The quadcopter's main plate clamps four arms from above and carries the electronics on top. All positions are from the frame centre, x right, y forward, in mm.

- M3 arm screws come from below at (±24.5, 17.5), (±4, 13.5), (±21, −19.5), (±4, −14). Their knurled nuts, with a shank 4.38 across and 2.2 long under a flange, go in from above.
- Control boards: M3 countersunk screws, heads 6.72 across, from below on a square of 30.5 or 20.
- Video unit: M3, 20 square, centred on (0, −53).
- Deck standoffs, M3, on top: (±15, −30.5) and (±16, −77). Others, 5 across, pass in front at (±12, 30).
- A cable tie passes at (±21.5, 6).

Arms slide along the underside as far back as the first standoffs, so nothing may stick out there. Each rear arm pries upward with about 90 N at full thrust. Bare boards sit just above. Keep it light and cheap; 1,200 a year.

Bare boards above call for a plate that doesn't conduct, and the price for a cheap one: phenolic laminate, 2.5 mm thick, routed.

The nut holes are reamed to 4.3 mm, so the 4.38 mm knurls bite and the nuts can't turn. The flanges lie on top, where the screws pull them against the plate. The 2.2 mm shanks end 0.3 mm short of the underside.

Both board squares and the forward pair of standoff holes are countersunk to 6.8 mm from below. The heads then lie just under the face, and the arms slide past. The tail standoffs and the video unit get plain 3.2 mm holes, as no arm reaches them.

One plate runs from the arms to the tail, so the video bay needs no joint. The tail is 38 mm wide, with windows to save mass. In front, the edge stops more than 3.5 mm short of the passing standoffs. A 2 mm slot in each shoulder takes the tie.

The model, in CadQuery:

```python
"""Middle plate."""

import math

import cadquery as cq

BAY_POST = (15, -30.5)
TAIL_POST = (16, -77)
FRONT_NUT, REAR_NUT = (24.5, 17.5), (21, -19.5)
FRONT_INNER_NUT, REAR_INNER_NUT = (4, 13.5), (4, -14)  # at the roots' ends, far from the outer ones
STACK, SMALL_STACK = 30.5, 20  # the standard squares of flight controllers
MIDDLE_T = 2.5
M3_HOLE = 3.2
SINK_D = 6.8  # leaves an ISO 10642 M3 head just under the face
NUT_HOLE = 4.3
WAIST = [(31.5, 14, 3), (22, 2.5, 10), (22, -8, 12), (28, -20.5, 4)]
MIDDLE_NOSE = [(0, 27, 2), (7, 17.5, 2.5), (14, 24.5, 4), (27, 24.5, 4)]
MIDDLE_TAIL = [(19, -31.5, 6), (19, -81, 5), (14, -86.5, 3), (6.5, -86.5, 1.5), (2, -77.5, 2.8)]
BAY_WINDOW = [(0, -24.5, 1), (6.5, -29.5, 2), (6.5, -34, 2), (0, -39, 1)]
VIDEO_Y = -53
VIDEO_WINDOW = [(0, VIDEO_Y + 9, 1.5), (9, VIDEO_Y, 1.5), (0, VIDEO_Y - 9, 1.5)]
TIE_SLOT, TIE_SLOT_W = ((20.5, 5), (22.5, 7.5)), 2
TAIL_HOLE, TAIL_HOLE_D = (7.5, -78), 2.5


def pair(*points):
    """Each point and its mirror image, left first."""
    return [(side * x, y) for x, y in points for side in (-1, 1)]


def square(side, y=0):
    return pair((side / 2, y + side / 2), (side / 2, y - side / 2))


def both_sides(half):
    """A whole outline from its right half."""
    return half + [(-x, y, r) for x, y, r in reversed(half) if x]


def shape(corners):
    """The plate inside straight lines from corner to corner, each corner rounded by its radius."""
    plate = cq.Workplane("XY").polyline([(x, y) for x, y, _ in corners]).close().extrude(MIDDLE_T)
    for x, y, r in corners:
        plate = plate.edges(cq.selectors.NearestToPointSelector((x, y, MIDDLE_T / 2))).fillet(r)
    return plate


def slot(ends, width):
    """A slot between two centres, and its mirror image."""
    (x0, y0), (x1, y1) = ends
    length = math.hypot(x1 - x0, y1 - y0) + width
    angle = math.degrees(math.atan2(y1 - y0, x1 - x0))
    return (
        cq.Workplane("XY")
        .center((x0 + x1) / 2, (y0 + y1) / 2)
        .slot2D(length, width, angle)
        .extrude(MIDDLE_T)
        .mirror("YZ", union=True)
    )


ARM_NUTS = pair(FRONT_NUT, FRONT_INNER_NUT, REAR_NUT, REAR_INNER_NUT)
UNDERSIDE = cq.Plane(origin=(0, 0, 0), xDir=(-1, 0, 0), normal=(0, 0, -1))

part = (
    shape(both_sides(MIDDLE_NOSE + WAIST + MIDDLE_TAIL))
    .cut(shape(both_sides(BAY_WINDOW)))
    .cut(shape(both_sides(VIDEO_WINDOW)))
    .cut(slot(TIE_SLOT, TIE_SLOT_W))
)
part = (
    part.faces(">Z")
    .workplane(origin=(0, 0, 0))
    .pushPoints(ARM_NUTS)
    .hole(NUT_HOLE)
    .pushPoints(square(SMALL_STACK, VIDEO_Y) + pair(TAIL_POST))
    .hole(M3_HOLE)
    .pushPoints(pair(TAIL_HOLE))
    .hole(TAIL_HOLE_D)
)
# Sunk from below, so that the arms slide past the heads; the stack screws fit either square
part = (
    part.copyWorkplane(cq.Workplane(UNDERSIDE))
    .pushPoints(square(STACK) + square(SMALL_STACK) + pair(BAY_POST))
    .cskHole(M3_HOLE, SINK_D, 90)
)

result = part
```
